The door of an outdoor electrics cabinet needs a seal against rain. Its opening is 619 mm wide and 409 high, with the lower corner on the hinge side left closed over 232 × 129 mm. Behind the opening runs a flat jamb whose lip reaches 11 mm inward all round. The shut door's back stands 4 mm off it, less 0.16 for paint, and the door's edge lies 2 mm inside the opening. On the hinge side, nuts on the door's back come within 8.5 mm of the opening's edge. A quarter-turn latch closes the door by hand. We need 100 seals a year.

A seal in one piece has no joints at the corners for water to find, so the whole six-sided ring is cut from a sheet of soft foam. At 100 a year a laser does this without a die. It is glued to the jamb, where the door can't drag it off.

The foam is 5.5 mm thick and the painted gap 3.84, so the door squeezes it by 30%. That takes up some unevenness in welded sheet and still lets the latch turn by hand.

The band is 8 mm wide. It starts 2.5 mm inside the opening, just behind the door's edge, and ends 0.5 mm short of the jamb's lip. On the hinge side it narrows to 5.5 mm, which leaves half a millimetre to the nuts; at full width they would press into it.

The model, in build123d:

```python
"""Door gasket, drawn flat: x runs from the hinge side to the latch side (names in _Y), and y is up (names in _Z).

The origin lies 400 mm from the opening's hinge edge, toward the latch, and 429 below its lower edge.
"""

from build123d import *

HINGE_Y = -400
OPENING_TO = 219
OPENING_TOP = 838
OPENING_BOTTOM = 429
STEP_Y = -168
STEP_Z = 558
GASKET_T, GASKET_FROM, GASKET_TO, GASKET_AT_HINGE = 5.5, 2.5, 10.5, 8  # soft foam all round, drawn free; the coated door squeezes it by 30%


def outline(points, radius=0):
    with BuildSketch() as shape:
        with BuildLine():
            Polyline(*points, close=True)
        make_face()
        if radius:
            fillet(shape.vertices(), radius)
    return shape.sketch


def door_outline(grow, at_hinge=None):
    """The door's opening, moved outward by grow; its hinge side may move by another amount."""
    latch, top, bottom, step_y, step_z = OPENING_TO + grow, OPENING_TOP + grow, OPENING_BOTTOM - grow, STEP_Y - grow, STEP_Z - grow
    hinge = HINGE_Y - (at_hinge or grow)
    return outline([(hinge, top), (hinge, step_z), (step_y, step_z), (step_y, bottom), (latch, bottom), (latch, top)], 2)


outer = door_outline(-GASKET_FROM)
inner = door_outline(-GASKET_TO, -GASKET_AT_HINGE)
thickness = GASKET_T

with BuildPart() as border:
    with BuildSketch():
        add(outer)
        add(inner, mode=Mode.SUBTRACT)
    extrude(amount=thickness)

result = border.part
```
